Each pillar of a large measuring machine stands on a concrete plinth, cast on site. We need the piece that lies between the two.

While the concrete sets, it must hold four M24 threaded sockets in their places, on a rectangle of 290 x 490 mm about the plinth's centre. Afterwards four levelling chocks, 70 mm across with a 38 mm bore, stand on it over those sockets, and M24 bolts pull the pillar down through them with about 50 kN each. The plinth's top is 620 x 760 mm, with 15 mm chamfers on its upright corners. It should be covered to its edges, because carriers pass close by. The hall is dry, at 16 to 26 °C. We need 100 a year.

This is a setting template first and a bearing plate afterwards. Four 26 mm holes on 290 x 490 leave an M24 bolt 1 mm all round, which holds the sockets closely enough while the concrete sets.

The plate also shuts the top of the mould. With the four bolt holes alone, which the bolts fill, concrete couldn't be poured in past it or vibrated, and air would stay trapped beneath it, where the chocks need support. So it has a 150 mm pouring hole in its middle, which also lets the vibrator in, and four 20 mm vents on 520 x 660 mm about the same centre. Concrete is poured until it rises in the vents, then struck off flush in all five holes. They stay at least 68 mm clear of the concrete that the chocks load.

A chock's ring has an area of about 2,700 mm², so 50 kN would press bare concrete with 18 MPa. Through 30 mm of steel the load spreads at 45° to a 130 mm circle, less the hole: about 12,700 mm², or 4 MPa, which concrete bears with ease.

The outline follows the plinth, 620 x 760 with 15 mm corner chamfers, so the concrete's top edges are covered. S235 is enough, since the plate lies flat and hardly bends. It is plasma-cut, with its pouring hole, which suits 30 mm plate with a plain outline, then deburred, and the bolt holes and vents are drilled in a jig for the hole pitch. Paint covers it, except where the chocks stand.

The model, in OpenSCAD:

```openscad
// Anchor plate.

$fn = 96;

PLINTH_W = 620;
PLINTH_L = 760;
PLINTH_EDGE = 15;
PLATE_T = 30;
BOLT_X = 290;
BOLT_Y = 490;
BOLT_CLEAR_D = 26;
POUR_D = 150;  // concrete and the vibrator go in here
AIR_VENT_D = 20;
AIR_VENT_X = 520;
AIR_VENT_Y = 660;
SIDES = [-1, 1];
eps = 0.1;

module corners(dx, dy) {
    for (a = SIDES, b = SIDES)
        translate([a * dx / 2, b * dy / 2, 0])
            children();
}

// A hole through the plate
module drilled(d) {
    translate([0, 0, -eps])
        cylinder(d = d, h = PLATE_T + 2 * eps);
}

module chamfered_plate() {
    linear_extrude(PLATE_T)
        hull() {
            square([PLINTH_W - 2 * PLINTH_EDGE, PLINTH_L], center = true);
            square([PLINTH_W, PLINTH_L - 2 * PLINTH_EDGE], center = true);
        }
}

difference() {
    chamfered_plate();
    corners(BOLT_X, BOLT_Y) drilled(BOLT_CLEAR_D);
    drilled(POUR_D, $fn = 180);
    corners(AIR_VENT_X, AIR_VENT_Y) drilled(AIR_VENT_D);
}
```
